On a robot's turret, the cable harness comes out of a side face and must be led, safe from coolant jets, to the shoulder axis, where a fixed Ø90 mm cable tube carries it into the turning arm; this part bridges the two and holds that tube on the axis. Measured from the shoulder axis and the plane of the side face, the turret's opening is centred 157 mm behind and 146 mm below the axis, with four M5 threads at ±32 and ±30 mm about that centre, and Ø6 dowels 195 behind and 131 below, and 119 behind and 161 below. The arm's hub ends 40 mm inboard of the face and turns at 230°/s, a removable outer cover follows this part's outline, the only load is harness and cover, and 600 are needed a year.

The part is a flat tray with a hollow nose that reaches inboard to the arm. Sand casting in A356 on a core gives that shape in one piece, and 600 a year suit a pattern.

The nose runs 37 mm inboard of the turret's face and stops 3 mm short of the turning hub. Its end wall is 7 mm thick and bored Ø90 for the tube. The bore and both dowel holes are finished in one clamping, because the tube has to sit on the shoulder axis, round which the arm turns.

The tray is milled to 6 mm at the turret's boss, where four M5 screws hold it, and left 8 mm in the rest of the flat. A 50 × 46 mm window with 16 mm corners lets the harness through. The whole outer rim is one milled plane, with eight M4 threads for the cover, so gasket can seal it. The outside is painted.

CAD program (build123d, mm):

```python
"""Duct tray.

The origin is on the turret's axis, at the floor: x runs outward, y forward, z up.
The turret's side face is x = 200, and the shoulder axis runs along x at y = 150, z = 450.
"""

import functools
import math
from dataclasses import dataclass, replace
from build123d import *

J2_Y, J2_Z = 150, 450  # shoulder axis, from the turret's axis and the floor
A1 = 21
TURRET = Rot(0, 0, A1)
STOCK = 2  # machining stock on castings
DRAFT = 1.2
SPOT_FACE = 1
LEAD = 0.6  # lead-in chamfer of seats and spigots
POINT = 140
METRIC = {3: (0.5, 3.4, 6.5), 4: (0.7, 4.5, 8), 5: (0.8, 5.5, 9.5), 6: (1, 6.6, 11), 8: (1.25, 9, 14), 10: (1.5, 11, 18), 12: (1.75, 13.5, 20), 16: (2, 18, 32)}  # pitch, clearance hole, counterbore


def polar(r, angle, centre=(0, 0)):
    return centre[0] + r * math.cos(math.radians(angle)), centre[1] + r * math.sin(math.radians(angle))


def grid(u, v, centre=(0, 0)):
    return tuple((centre[0] + a * u, centre[1] + b * v) for a, b in ((1, -1), (1, 1), (-1, 1), (-1, -1)))


def circle(d, centre=(0, 0)):
    return [(*centre, d / 2)]


def oblong(w, h, r, centre=(0, 0)):
    return [(*spot, r) for spot in grid(w / 2 - r, h / 2 - r, centre)]


def inset(corners, by):
    return [(u, v, r - by) for u, v, r in corners]


def between(first, second, part):
    return [tuple(a + (b - a) * part for a, b in zip(p, q)) for p, q in zip(first, second)]


def arcs(corners):
    """Each corner's arc: centre, radius, the direction of the outward normal at its start, and its sweep."""
    if len(corners) == 1:
        return [(corners[0][:2], corners[0][2], 0, 360)]
    normals = [math.degrees(math.atan2(b[1] - a[1], b[0] - a[0]) - math.acos((a[2] - b[2]) / math.dist(a[:2], b[:2]))) for a, b in zip(corners, [*corners[1:], corners[0]])]
    return [((u, v), r, normals[k - 1], (normals[k] - normals[k - 1]) % 360 - 360 * (r < 0)) for k, (u, v, r) in enumerate(corners)]


def sketch(corners):
    if len(corners) == 1:
        return Face(Wire.make_circle(corners[0][2], Plane((*corners[0][:2], 0))))
    bends = [[polar(r, start + sweep * k / 2, centre) for k in range(3)] for centre, r, start, sweep in arcs(corners)]
    return Face(Wire([edge for a, b in zip(bends, [*bends[1:], bends[0]]) for edge in (Edge.make_three_point_arc(*a), Edge.make_line(a[2], b[0]))]))


@dataclass(frozen=True)
class Side:
    """A flat face. It looks along its plane's normal (way 1) or against it; -side is the same face seen from behind."""

    plane: Plane
    way: int = 1

    def __neg__(self):
        return Side(self.plane, -self.way)

    @property
    def normal(self):
        return self.plane.z_dir * self.way

    def up(self, height):
        return Side(self.plane.offset(self.way * height), self.way)

    def place(self, u=0, v=0, turn=0):
        return self.plane.location * Pos(u, v) * Rot(0, 0, turn) * Rot(0 if self.way > 0 else 180, 0, 0)


def x_face(x):  # sketches in y, z
    return Side(Plane.YZ.offset(x))


def prism(side, corners, low, high):
    with BuildPart() as part:
        extrude(side.up(low).plane * sketch(corners), high - low, dir=side.normal)
    return part.part


def stepped(side, rows, blends=()):
    """Straight from outline to outline: rows of (height, corners). blends: (height, radius) of the edges to round."""
    with BuildPart() as part:
        loft([side.up(height).plane * sketch(corners) for height, corners in rows], ruled=True)
        for height, radius in blends:
            level = side.up(height).plane
            fillet([e for e in part.edges() if all(abs(level.to_local_coords(e @ t).Z) < 1e-4 for t in (0, 0.5, 1))], radius)
    return part.part


def drafted(side, corners, low, high, edge=0):
    """Widest on the side, which is the parting, with draft toward both ends and their edges rounded."""
    ends = [h for h in (low, high) if h]
    rows = [(h, inset(corners, abs(h) * math.tan(math.radians(DRAFT)))) for h in sorted((0, *ends))]
    return stepped(side, rows, [(h, edge) for h in ends if edge])


def revolved(profile):
    """A round body about z from its half section: points (r, z), or (r, z, radius) where a corner is rounded."""
    with BuildPart() as part:
        with BuildSketch(Plane.XZ) as half:
            Polygon(*[p[:2] for p in profile], align=None)
            for r, z, *radius in profile:
                if radius:
                    fillet(half.vertices().sort_by_distance((r, z, 0))[0], radius[0])
        revolve(axis=Axis.Z)
    return part.part


@dataclass(frozen=True)
class Flat:
    """A milled face: all that stands over the side within the outline comes off. band: how far in from the outline there is metal."""

    name: str
    side: Side
    corners: list
    band: float = 0
    height: float = STOCK + 3

    def tools(self):
        return [prism(self.side, self.corners, 0, self.height)]


@dataclass(frozen=True)
class Pocket(Flat):
    """A milled pocket or step, with walls on the outline."""


@dataclass(frozen=True)
class Seat:
    """A round seat, sunk from the side. open: the diameter that is free already. fit: H7, with a lead-in."""

    name: str
    side: Side
    d: float
    depth: float
    centre: tuple = (0, 0)
    open: float = 0
    fit: bool = True

    def tools(self):
        r, lead = self.d / 2, LEAD * self.fit
        mouth = [(r, -lead), (r + lead, 0)] if self.fit else [(r, 0)]
        return [self.side.place(*self.centre) * revolved([(0, -self.depth), (r, -self.depth), *mouth, (0, 0)])]


@dataclass(frozen=True)
class Holes:
    """Like holes, sunk from the side. kind: drilled, through, flat (a counterbore or spot face), reamed (through), blind (reamed) or sunk (a countersink). thread: its depth."""

    name: str
    side: Side
    spots: tuple
    d: float
    depth: float
    kind: str = "drilled"
    thread: float = 0
    pitch: float = 0
    point: float = POINT

    @property
    def step(self):
        return self.pitch or METRIC[self.d][0]

    @property
    def drill(self):
        return round(round((self.d - self.step) / 0.05) * 0.05, 2) if self.thread else self.d

    def tools(self):
        r, core = self.d / 2, self.drill / 2
        tip = core / math.tan(math.radians(self.point / 2)) * (self.kind in ("drilled", "blind"))
        wall = [(r, -self.thread), (core, -self.thread), (core, -self.depth)] if 0 < self.thread < self.depth else [(r, -self.depth)]
        tool = revolved([(0, 0), (r, 0), (0, -r)] if self.kind == "sunk" else [(0, 0), (r, 0), *wall, (0, -self.depth - tip)])
        return [self.side.place(*spot) * tool for spot in self.spots]


def tapped(name, side, spots, size, depth, through=False, pitch=0):
    if through:
        return Holes(name, side, tuple(spots), size, depth, "through", depth, pitch)
    return Holes(name, side, tuple(spots), size, depth + math.ceil(2 * (pitch or METRIC[size][0])), "drilled", depth, pitch)


@dataclass(frozen=True, eq=False)
class Bolts:
    """Like screws across one joint. side: the face that they draw together, looking toward their heads; grip: from there to the heads."""

    name: str
    body: str
    frame: Location
    side: Side
    spots: tuple
    size: int
    length: int
    grip: float
    standard: str = "ISO4762"
    dowel: tuple = ()  # where a diamond pin clocks the joint
    pilot: tuple = (0, 0)  # the middle of the spigot that centres it

    @property
    def bought(self):
        return f"{self.standard} M{self.size}x{self.length}"

    @property
    def places(self):
        return [self.frame * self.side.up(self.grip).place(*spot) for spot in self.spots]

    @property
    def pin(self):  # the dowel's diameter and length
        return (4, 8) if self.size < 5 else (5, 10)

    def seen_from(self, frame):
        """The same screws for a piece that is placed there, with its z along them."""
        seats = [frame.inverse() * self.frame * self.side.place(*spot) for spot in (*self.spots, self.dowel)]
        side = Side(Plane.XY.offset(round(seats[0].position.Z, 6)), round(seats[0].z_axis.direction.Z))
        *spots, dowel = ((round(seat.position.X, 6), round(seat.position.Y, 6)) for seat in seats)
        return replace(self, frame=frame, side=side, spots=tuple(spots), dowel=self.dowel and dowel)

    def pinned(self, under_heads=False, through=0):
        """The dowel's hole in the tapped piece, or in the one under the heads; through: that piece's thickness."""
        d, length = self.pin
        if through:
            return Holes(self.name + " dowel", self.side.up(through), (self.dowel,), d, through, "reamed")
        return Holes(self.name + " dowel", -self.side if under_heads else self.side, (self.dowel,), d, length / 2 + 1, "blind")

    def tapped(self, through=0):
        return tapped(self.name, self.side, self.spots, self.size, through or math.ceil(self.length - self.grip + 1.5 * METRIC[self.size][0]), bool(through))

    def cleared(self, sunk=0):
        """Clearance holes, under counterbores or spot faces of that depth."""
        _, clear, bore = METRIC[self.size]
        sinks = [Holes(self.name + " heads", self.side.up(self.grip + sunk), self.spots, bore, sunk, "flat")] if sunk else []
        return [*sinks, Holes(self.name, self.side.up(self.grip), self.spots, clear, self.grip, "through")]

    def spot_faced(self):
        """Clearance holes, drilled from the face of the joint, and spot faces under the heads."""
        faces, holes = self.cleared(SPOT_FACE)
        return [faces, replace(holes, side=-self.side, depth=self.grip + SPOT_FACE)]


def machine(cuts):
    """Takes the features off the piece that is being built."""
    add([tool for cut in cuts for tool in cut.tools()], mode=Mode.SUBTRACT)


J2_AXIS = (J2_Y, J2_Z)
DUCT_X = 200
DUCT_RIM_SPOTS = ((-51, 304), (-7, 262))  # the cover's screws that stand over the boss
DUCT_DOWELS, DUCT_DOWEL = ((-45, 319), (31, 289)), (6, 14)  # a round one and a diamond pin put the duct's tube on the J2 axis
DUCT_BOLTS = Bolts("duct tray", "turret", TURRET, x_face(DUCT_X), grid(32, 30, (-7, 304)), 5, 16, 6)
HUB_X = (80, 160)  # faces of the arm's lower hub
DUCT = [(-33, 280, 26), (22, 280, 26), (*J2_AXIS, 68), (-72, 545, -170), (-33, 340, 26)]
TRAY_T, TRAY_NOSE = 6, HUB_X[1] + 3
J2_TUBE = (90, 84)
NOSE_WALL = 7
TRAY_BULGE = [(DUCT_X + 1, [(*J2_AXIS, 57), (62, 384, 25)]), (TRAY_NOSE, [(*J2_AXIS, 53), (126, 432, 44)])]
TRAY_WINDOW = oblong(50, 46, 16, (-7, 304))
DUCT_RIM = x_face(DUCT_X + TRAY_T)
DUCT_COVER_BOLTS = Bolts("duct cover", "turret", TURRET, DUCT_RIM, (*DUCT_RIM_SPOTS, (75, 339), (-36, 358), (46, 408), *(polar(61, a, J2_AXIS) for a in (-30, 50, 130))), 4, 12, 6)
TRAY_CUTS = [
    Flat("rim", DUCT_RIM, oblong(330, 310, 40, (80, 387))),
    DUCT_COVER_BOLTS.tapped(TRAY_T + STOCK),
    Seat("collar face", x_face(TRAY_NOSE + NOSE_WALL + STOCK + 1), J2_TUBE[0] + 5, STOCK + 1, J2_AXIS, J2_TUBE[0] - 2 * STOCK, False),
    Seat("tube bore", x_face(TRAY_NOSE + NOSE_WALL), J2_TUBE[0], NOSE_WALL + 1, J2_AXIS, J2_TUBE[0] - 2 * STOCK),
    Holes("dowels", DUCT_RIM, DUCT_DOWELS, DUCT_DOWEL[0], TRAY_T + STOCK, "reamed"),  # reamed in one clamping with the tube's bore
    Pocket("seat", -x_face(DUCT_X), oblong(116, 104, 12, (-11, 302)), height=STOCK + 1),
    *DUCT_BOLTS.cleared(),
]


@functools.cache
def duct_tray_body():
    with BuildPart() as part:
        add(drafted(DUCT_RIM.up(STOCK), DUCT, -TRAY_T - 2 * STOCK, 0))
        add(stepped(x_face(0), TRAY_BULGE))
    return part.part


@functools.cache
def duct_tray_room():
    (_, wide), (_, narrow) = TRAY_BULGE
    with BuildPart() as part:
        add(stepped(x_face(0), [(DUCT_X + TRAY_T + 3, inset(wide, 6)), (DUCT_X + 4, inset(wide, 6)), (TRAY_NOSE + NOSE_WALL + STOCK, inset(between(narrow, wide, 0.1), 5))]))
        add(prism(x_face(TRAY_NOSE), circle(J2_TUBE[0] - 2 * STOCK, J2_AXIS), -5, 15))
        add(prism(x_face(DUCT_X), TRAY_WINDOW, -5, TRAY_T + 3))
    return part.part


with BuildPart() as part:
    add(duct_tray_body())
    add(duct_tray_room(), mode=Mode.SUBTRACT)
    machine(TRAY_CUTS)

result = part.part
```
